A lithium pouch cell must stay put inside a small controller that is worn on the hand, and a technician must be able to take it out again.

The cell measures 30 x 37 x 5 mm and weighs about 10 g. The last 4 mm of its length is a taped protection board with the leads, and that end should not be pulled on. It lies on a flat plastic floor. A circuit board is fixed 9.6 mm above the floor, and the pouch may swell a little with age. The controller is turned to every attitude and knocked now and then. The foil must not rest on anything hard or sharp. 20 a year.

Screws or a strap could press into the foil, and liquid glue would make the cell hard to remove. Double-sided foam tape holds it, cushions it and can be peeled.

The piece is 26 x 29 mm, cut flat. That leaves 2 mm free along each edge of the pouch, so the folded sides are not stuck down and a fingernail can get under to start the peel. It also stops 2 mm short of the protection board, which then carries no pull.

The tape is 1 mm thick. With the 5 mm cell this makes 6 mm, and 3.6 mm remain under the circuit board for swelling. The area of about 750 mm² is ample: a 100 g knock on a 10 g cell is 10 N, or 0.013 MPa.

The model, in FreeCAD:

```python
"""Cell tape."""

import FreeCAD as App
import Part
from FreeCAD import Vector

CELL_W = 30  # width
CELL_L = 37  # length with the protection board
CELL_BOARD = 4  # length of the taped board
CELL_TAPE = 1


def patch_pattern(at, size, thickness, corner=3):
    x, y = at
    width, length = size
    patch = Part.makeBox(width, length, thickness, Vector(x - width / 2, y - length / 2, 0))
    upright = [e for e in patch.Edges if e.BoundBox.ZLength > thickness / 2]
    return patch.makeFillet(corner, upright)


tape = patch_pattern((0, (CELL_L - CELL_BOARD) / 2), (CELL_W - 4, CELL_L - CELL_BOARD - 4), CELL_TAPE)

result = tape
Part.show(result)
```
